The work surface round a sample carousel, over a furnace that gives off about 330 W. Datum: the carousel's axis; x right, y rearward, in mm.
- The bay below is open on top. Over its painted side walls it runs from x -247.5 to 168.5. Its rear wall is at y 222. Ledges 20 wide along both sides and 30 deep at the rear can carry the deck.
- A removable cover stands before the bay; its top edge is 13 below the deck's surface.
- The carousel's fixed tray is 176 across and overhangs the front. It must lift out.
- A fork on the deck keeps this tray from turning. It has two M3 screws, 12 apart, 102 from the axis and 25° right of straight back. If a sample jams, the fork takes 55 N.
- Warm air must get out upward. Staff wipe the deck, and remove it to reach the furnace.
- 150 a year.

It is wiped, scratched and warmed from below, so I leave it bare: 1.5 mm stainless 304, laser cut and folded.

The sheet is 420 mm wide, so that its side lips hang outside the bay's walls, and 268 mm deep. The lips stand 417 mm apart inside, and the bay measures 416 mm over its walls, which gives 0.5 mm a side. A sheet of 419 mm would have no play, and would jam on the paint. Lips of 11.5 mm at the front and both sides stiffen it and hide the cut edge; at the front they end 1.5 mm above the cover. A round cut-out of 95 mm radius leaves 7 mm round the tray. It opens through the front edge, since the tray overhangs there, and interrupts the lip.

Air leaves through 47 slots of 38 × 6 mm, about 10,000 mm² in all, in seven columns that are shorter behind the carousel. The fork's screw holes lie in the solid band between slots and cut-out, with 3.4 mm holes.

Four M5 screws from above, two at the rear ledge and one at each side, hold it. With those out, it lifts off.

CAD program (CadQuery, mm):

```python
"""Deck. The origin is at bench level, in the middle of the cabinet's width and on the face of the bay's rear wall; the carousel's axis stands at x 163, y -222."""

import math
import cadquery as cq

CLEAR = {3: 3.4, 4: 4.5, 5: 5.5, 6: 6.6, 8: 9}  # ISO 273 clearance holes


def spread(count, pitch, middle=0):
    return [middle + (k - (count - 1) / 2) * pitch for k in range(count)]


HALF = 333
SKIN = 1.5
PLAY = 0.5  # between each side lip and the bay's painted wall
BAY_LEFT, DECK, DECK_FRONT, DECK_LIP, COVER_TOP = -86, 463, -268, 11.5, 450
BAY_MID = (BAY_LEFT + HALF) / 2
SLOT_L, SLOT_W, SLOT_PITCH = 38, 5, 55  # the deck's slots are cut 1 wider than SLOT_W
DECK_ROWS = (10, 10, 5, 4, 3, 5, 10)  # slots in each column
DECK_VENTS = [(x, -50 - 18 * k) for x, rows in zip(spread(7, SLOT_PITCH, BAY_MID), DECK_ROWS) for k in range(rows)]
DECK_BITE = 95  # radius of the cut-out round the carousel
DECK_SCREWS = [(x, -19) for x in spread(2, 265, BAY_MID)] + [(-73.5, -224), (320.5, -122)]
CAROUSEL_X, CAROUSEL_Y = 163, -222
STAY_R, STAY = 102, -25
STAY_SCREWS = [(-6, STAY_R), (6, STAY_R)]

left, right = BAY_LEFT - PLAY, HALF + PLAY
low, under, bend = DECK - DECK_LIP, DECK - SKIN, DECK - 2 * SKIN
tangent = DECK_FRONT + 2 * SKIN

# Web with the two side lips
deck = (
    cq.Workplane("XZ")
    .moveTo(left, low)
    .lineTo(left, bend)
    .tangentArcPoint((left + 2 * SKIN, DECK), relative=False)
    .lineTo(right - 2 * SKIN, DECK)
    .tangentArcPoint((right, bend), relative=False)
    .lineTo(right, low)
    .lineTo(right - SKIN, low)
    .lineTo(right - SKIN, bend)
    .tangentArcPoint((right - 2 * SKIN, under), relative=False)
    .lineTo(left + 2 * SKIN, under)
    .tangentArcPoint((left + SKIN, bend), relative=False)
    .lineTo(left + SKIN, low)
    .close()
    .extrude(-tangent)
)

# Front lip, stopping short of the side lips at the corners
front = (
    cq.Workplane("YZ", origin=(left + 2 * SKIN, 0, 0))
    .moveTo(DECK_FRONT, low)
    .lineTo(DECK_FRONT, bend)
    .tangentArcPoint((tangent, DECK), relative=False)
    .lineTo(0, DECK)
    .lineTo(0, under)
    .lineTo(tangent, under)
    .tangentArcPoint((DECK_FRONT + SKIN, bend), relative=False)
    .lineTo(DECK_FRONT + SKIN, low)
    .close()
    .extrude(right - left - 4 * SKIN)
)
deck = deck.union(front)

# Cut-out round the carousel, open through the front lip
mouth = math.sqrt(DECK_BITE ** 2 - (CAROUSEL_Y - tangent - 2) ** 2)
deck = deck.cut(
    cq.Workplane("XY", origin=(CAROUSEL_X, DECK_FRONT, COVER_TOP))
    .box(2 * mouth, CAROUSEL_Y - DECK_FRONT, DECK - COVER_TOP, centered=(True, False, False))
)
carousel = cq.Workplane("XY", origin=(CAROUSEL_X, CAROUSEL_Y, under))
deck = deck.cut(carousel.circle(DECK_BITE).extrude(SKIN))

# Vents and screw holes
sheet = cq.Workplane("XY", origin=(0, 0, under))
deck = deck.cut(sheet.pushPoints(DECK_VENTS).slot2D(SLOT_L, SLOT_W + 1).extrude(SKIN))
deck = deck.cut(sheet.pushPoints(DECK_SCREWS).circle(CLEAR[5] / 2).extrude(SKIN))
deck = deck.cut(
    cq.Workplane("XY", origin=(CAROUSEL_X, CAROUSEL_Y, under))
    .transformed(rotate=(0, 0, STAY))
    .pushPoints(STAY_SCREWS)
    .circle(CLEAR[3] / 2)
    .extrude(SKIN)
)

result = deck
```
